A toy puppy rolls on a wheel hidden in each front paw. This is the outer half of the left paw. Datum: the wheel's axis on the leg's seam plane; x outward, y back, z up; mm.

- Tyre: 30 across, x 0.4 to 10.8; the floor is at z -15. The wheel can shift outward by 0.4.
- The 2 mm steel axle ends at x 14.7 and needs its outer bearing here: 133 rpm, up to 2 N.
- The forearm holds the paw by two posts at (y, z) (-10, 23.7) and (23.3, 16), with shoulders at x 2. They are 4.35 across at the tip and 4.54 at the shoulder.
- The forearm's lower edge runs through (-32, 12.5), (-15, 9.8), (-9.5, 6.3), (-6.5, 8.8), (-1, 9.5), (4, 7.4), (5.6, 3.5), (6.6, -2) and (43, -3.5).
- Looks like a paw with toes, in silver.
- Household dust; 100,000 a year.

The paw must look solid yet leave a 30 mm tyre free. I mould it in ABS with 1.8 mm walls and spray it silver. Three places would be far thicker if left plain, and would sink under the paint, so I core them. The axle's boss would be solid for 6.5 mm behind its bearing; its bore runs on to x 19.6, slightly tapered, and leaves 2 mm of skin. The heel, which carries the rear lug, would be a bar about 5 by 4 mm; a flat core enters it from the seam, 1.6 mm high and 12.4 mm deep, and narrows from 2.4 to 0.7 mm as the heel curves in. A round 1.6 mm pin could go only 10 mm deep there, and would leave a lump over 3.5 mm thick beyond its tip. The ankle's raised disc would have a rim about 3.5 mm thick round its 7.8 mm hollow; the hollow widens round the boss to 11 mm, as far as x 18.2, which leaves a rim of about 2 mm. About 3 mm stays at the boss's root and beyond the heel's core; the first mouldings must show that it doesn't mark the paint.

The underside is open to x 11.5, 0.7 mm beyond the tyre, and so is the front below the axle. The tyre stands 3.7 mm below the sole, so the toes clear the floor. The top is open too, because the wheel reaches up into the forearm.

A 4.8 mm boss starts at x 11.2 and holds the axle in a 2.2 mm bore. With 3.5 mm of axle in it, 2 N makes 2 / (2 × 3.5) = 0.3 MPa, which greased ABS stands at this speed. Wear there is still to be tested.

Two lugs, 2 mm thick with 4.6 mm holes, fill the space up to the posts' shoulders, so closing the forearm holds the paw without screws of its own. The upper edge follows the forearm's at 0.2 mm on the seam; both edges have 1° of draft, so the gap opens to 0.9 mm at the flank.

The model, in CadQuery:

```python
"""Left front paw outer. The wheel's axis, the brief's datum, lies here at y -18, z 14."""

import cadquery as cq
from math import acos, atan2, copysign, cos, degrees, dist, hypot, pi, radians, sin, sqrt, tan

WALL = 1.8
DRAFT = 1
SHUT_DRAFT = 4
WHEEL = (-18, 14)
WHEEL_X = (0.4, 10.8)
PAW = [(-1, -26, -1, 15.2), (7, -29.5, 3, 17), (14, -32.8, 5, 18.6), (19, -35.6, 6, 19.4), (22, -37.6, 6.5, 19.7), (28, -38.2, 7, 19.8)]
PAW_N = 3.6
HEM = [(-50, 26.5), (-33, 23.8), (-27.5, 20.3), (-24.5, 22.8, 0), (-19, 23.5, 0), (-14, 21.4, 0), (-12.4, 17.5), (-11.4, 12), (25, 10.5)]
SOLE = [(-50, 2.6), (-23, 2.8), (-11, 4.6), (25, 12)]
PAW_LUGS = [(-28, 37.7), (5.3, 30)]
LUG_T, LUG_R, LUG_HOLE = 2, 4.2, 4.6
PAW_MOUTH = (-32.8, -1.2)  # the opening in a paw's top, from front to back
ANKLE, TOES, TOES_R, TOES_FRAME = (-21, 15.3), (-28.6, 14.4), 12, (2, 0.7)
AXLE_X = (-12.3, 14.7)


def polar(centre, radius, angle):
    return centre[0] + radius * cos(radians(angle)), centre[1] + radius * sin(radians(angle))


def rod(at, start, end, d, draft=0.0):
    """A round along X, of diameter d at start, which widens toward end by its draft."""
    base, way, length = cq.Vector(start, *at), cq.Vector(1, 0, 0), end - start
    if draft:
        return cq.Solid.makeCone(d / 2, d / 2 + length * tan(radians(draft)), length, base, way)
    return cq.Solid.makeCylinder(d / 2, length, base, way)


def turned(at, profile):
    """A solid of revolution about X from corners (radius, along); a corner of three numbers is the middle of an arc."""
    sketch = cq.Workplane("XY", origin=(0, *at)).moveTo(profile[0][1], profile[0][0])
    middle = None
    for radius, along, *arc in profile[1:]:
        if arc:
            middle = (along, radius)
        elif middle:
            sketch = sketch.threePointArc(middle, (along, radius))
            middle = None
        else:
            sketch = sketch.lineTo(along, radius)
    return sketch.close().revolve(360, (0, 0, 0), (1, 0, 0))


def grown(corners, by):
    """The same corners with each side moved outward."""
    sides = list(zip(corners, corners[1:] + corners[:1]))
    way = copysign(1, sum(a[0] * b[1] - a[1] * b[0] for a, b in sides))
    out = [(way * (b[1] - a[1]) / dist(a[:2], b[:2]), way * (a[0] - b[0]) / dist(a[:2], b[:2])) for a, b in sides]
    return [(p[0] + by * (m[0] + n[0]) / (1 + m[0] * n[0] + m[1] * n[1]), p[1] + by * (m[1] + n[1]) / (1 + m[0] * n[0] + m[1] * n[1]), *p[2:])
            for p, m, n in zip(corners, out[-1:] + out[:-1], out)]


def outline(x, corners):
    """A closed outline across X. Points (y, z) are corners; a smooth curve runs through points (y, z, 0)."""
    spots = [cq.Vector(x, p[0], p[1]) for p in corners]
    ends = [k for k, p in enumerate(corners) if len(p) == 2]
    runs = [(spots + spots)[i:j + 1] for i, j in zip(ends, ends[1:] + [ends[0] + len(spots)])]
    return cq.Wire.assembleEdges([cq.Edge.makeLine(*run) if len(run) == 2 else cq.Edge.makeSpline(run) for run in runs])


def prism(corners, start, end, draft):
    """An outline drawn from start to end, which widens toward end by its draft."""
    return cq.Solid.makeLoft([outline(start, corners), outline(end, grown(corners, (end - start) * tan(radians(draft))))], True)


def hull(circles, thick):
    """A plate on the seam that wraps circles (y, z, radius), listed anticlockwise."""
    ways = [degrees(atan2(q[1] - p[1], q[0] - p[0]) - acos((p[2] - q[2]) / dist(p[:2], q[:2]))) for p, q in zip(circles, circles[1:] + circles[:1])]
    on = lambda c, angle: polar(c, c[2], angle)
    plate = cq.Workplane("YZ").moveTo(*on(circles[0], ways[-1]))
    for c, after, came, goes in zip(circles, circles[1:] + circles[:1], ways[-1:] + ways[:-1], ways):
        plate = plate.threePointArc(on(c, came + (goes - came) % 360 / 2), on(c, goes)).lineTo(*on(after, goes))
    return plate.close().extrude(thick)


def faired(rows, count):
    """Rows at even steps along smooth curves through the given ones."""
    steps = [hypot(b[0] - a[0], max(abs(v - u) for u, v in zip(a[1:4], b[1:4]))) for a, b in zip(rows, rows[1:])]
    rates = [[(v - u) / h for u, v in zip(a, b)] for a, b, h in zip(rows, rows[1:], steps)]
    blend = lambda p, q, g, h: copysign(min(abs(p * h + q * g) / (g + h), 3 * abs(p), 3 * abs(q)), p) if p * q > 0 else 0
    slopes = [rates[0], *([blend(p, q, g, h) for p, q in zip(a, b)] for a, b, g, h in zip(rates, rates[1:], steps, steps[1:])), rates[-1]]
    run, out = [0], []
    for h in steps:
        run.append(run[-1] + h)
    for s in [run[-1] * i / (count - 1) for i in range(count)]:
        k = min(sum(r <= s for r in run), len(steps)) - 1
        t, h = (s - run[k]) / steps[k], steps[k]
        out.append([(1 + 2 * t) * (1 - t) ** 2 * a + t * (1 - t) ** 2 * h * p + t * t * (3 - 2 * t) * b + t * t * (t - 1) * h * q
                    for a, b, p, q in zip(rows[k], rows[k + 1], slopes[k], slopes[k + 1])])
    return out


def section(z, y0, y1, top, seam, lean):
    """A D-shaped section, y0 to y1 wide on its seam. PAW_N: how full its shoulders are (2 is an ellipse)."""
    middle, half, high = (y0 + y1) / 2, (y1 - y0) / 2, top - seam
    lean, steps = min(lean * abs(high) / half, 0.3), 6

    def quarter(side, turn):
        r = (cos(turn) ** PAW_N + sin(turn) ** PAW_N) ** (-1 / PAW_N)
        return side * r * cos(turn) * (1 - lean * r * sin(turn)), r * sin(turn)

    turns = [k * pi / 2 / steps for k in range(steps)]
    ring = [*(quarter(1, k) for k in turns), (0, 1), *(quarter(-1, k) for k in turns[::-1])]
    spots = [cq.Vector(seam + high * b, middle + half * a, z) for a, b in ring]
    ways = [cq.Vector(way * high, -lean * half, 0) * turns[1] for way in (1, -1)]
    curve = cq.Edge.makeSpline(spots, tangents=ways, parameters=list(range(len(spots))), scale=False)
    return cq.Wire.assembleEdges([curve, cq.Edge.makeLine(spots[-1], spots[0])])


def limb_body(inset=0.0, past=0.0, count=16):
    """One half of the sculpted paw, lofted through rows (along, from, to, crown).
    inset moves the whole skin inward; past lets it reach beyond its seam."""
    fine = faired(PAW, 500)
    ball, shrunk = abs(inset), []
    first, last = fine[0][0], fine[-1][0]
    for row in fine[::4] + fine[-1:] if inset else ():
        t = first + inset + (row[0] - first) * (1 - 2 * inset / (last - first))
        near = [(r, sqrt(max(ball ** 2 - (r[0] - t) ** 2, 0))) for r in fine if abs(r[0] - t) <= ball + 1e-6]
        edge = lambda i, way: way * (min(way * r[i] - rise for r, rise in near) if inset > 0 else max(way * r[i] + rise for r, rise in near))
        shrunk.append([t, edge(1, -1), edge(2, 1), edge(3, 1)])
    rows = faired([r for r in shrunk if r[2] - r[1] > 2 and r[3] > 1] or PAW, count)
    steep = [min(hypot(1, (b[2] - a[2]) / (b[0] - a[0])), 4) for a, b in zip(rows[:1] + rows, rows[1:] + rows[-1:])]
    return cq.Solid.makeLoft([section(*r, -past, 0.02 * s) for r, s in zip(rows, steep)])


def raised(line, by):
    """A line of a side view, moved square to itself."""
    return grown([*line, (line[-1][0], -500), (line[0][0], -500)], by)[:len(line)]


def band(low, high):
    """What lies between two lines of a side view, drawn from the seam outward with draft."""
    return prism(low + high[::-1], -2, 26, -DRAFT)


def toes(inset=0.0):
    """Three toes side by side, the middle one across the seam; their hollow is plain, and leaves the wheel room to shift outward."""
    r, wide = TOES_R - inset, 12.8 - 0.7 * inset
    side = [(r - 1.3, 4), (r - 2.2, 8.2, 0), (r - 4.6, wide)] if inset else [(r - 0.3, 2.8, 0), (r - 1.15, 4.6), (r - 1.9, 9.3, 0), (r - 4.6, wide)]
    return turned(TOES, [(0, -1), (r, -1), (r, 0), *side, (0, wide)])


def toes_frame():
    """A raised border round the toes."""
    wide, proud = TOES_FRAME
    border = turned(TOES, [(0, -1), (TOES_R + wide - 0.6, -1), (TOES_R + wide - 2, 10), (TOES_R + wide - 5, 12.8 + wide), (0, 12.8 + wide)])
    return cq.Workplane(limb_body(-proud)).intersect(border)


def paw_room(inset=WALL):
    """Open at the top for the wheel, between two shelves that carry the lugs. The shelves' edges lean for the mould's shut-off."""
    floor, (start, end) = [(y, z + inset) for y, z in SOLE[:3]], (-2, 26)
    side = lambda front, back: [*floor, (back, 6.5 + inset), (back, 40), (front, 40), (front, 23.7 - inset), (-50, 26.5 - inset)]
    draft, lean = (end - start) * tan(radians(DRAFT)), (end - start) * tan(radians(SHUT_DRAFT - DRAFT))
    mouth = cq.Solid.makeLoft([outline(start, side(*PAW_MOUTH)), outline(end, grown(side(PAW_MOUTH[0] + lean, PAW_MOUTH[1] - lean), -draft))], True)
    # The ankle's hollow is stepped, so that its raised disc has no thick rim
    ankle = turned(ANKLE, [(0, 10), (7.7 - inset, 10), (7.3 - inset, 20 - inset), (5.8 - inset, 20 - inset), (5.7 - inset, 21.4 - inset), (0, 21.4 - inset)])
    return cq.Workplane(limb_body(inset, 0.8)).union(toes(inset).add(ankle)).intersect(mouth)


def heel_core():
    """A flat hollow from the seam into the heel, which narrows as the heel curves in, so that the heel leaves no sink mark."""
    seam, tip = [(-0.4, 8.4), (2.1, 8.4), (2.1, 10), (-0.4, 10)], [(-0.2, 8.6), (0.5, 8.6), (0.5, 9.8), (-0.2, 9.8)]
    return cq.Solid.makeLoft([outline(-1, seam), outline(12.4, tip)], True)


def paw_window():
    return prism([(-45, -3), (-1.7, -3), (-1.7, 10.3), (-20, 10.9), (-45, 10.9)], -1, WHEEL_X[1] + 0.7, -SHUT_DRAFT)


def paw_half():
    face = WHEEL_X[1] + 0.4
    room = paw_room().cut(rod(WHEEL, face, 25, 4.8, DRAFT))

    outer_toes = toes().intersect(cq.Workplane(origin=(0, -50, 0)).box(30, 50, 30, centered=False))
    half = (
        cq.Workplane(limb_body())
        .union(toes_frame().add(outer_toes))
        .union(turned(ANKLE, [(0, 15), (7.6, 15), (7.4, 19), (5.6, 20.8), (5.2, 20.8), (5, 21.6), (0, 21.6)]))
        .intersect(band(SOLE[:3] + [(8, 8.4)], raised(HEM, -0.15)[:-1] + [(8, 11)]))
        .cut(room.add(cq.Workplane(paw_window())))
    )
    for at, root in zip(PAW_LUGS, [(-34.7, 23.6, 1.2), (0.8, 10.4, 1.6)]):
        half = half.union(hull([(*at, LUG_R), root], LUG_T))
    return (
        half.cut(cq.Workplane("YZ", origin=(-1, 0, 0)).pushPoints(PAW_LUGS).circle(LUG_HOLE / 2).extrude(4))
        .cut(heel_core())  # after the lugs, whose root would close it
        .cut(rod(WHEEL, face - 1, AXLE_X[1] + 0.4, 2.2))
        .cut(rod(WHEEL, AXLE_X[1], 21.4 - WALL, 2.1, -DRAFT))  # cored on toward the skin, so that the boss leaves no sink mark
    )


result = paw_half()
```
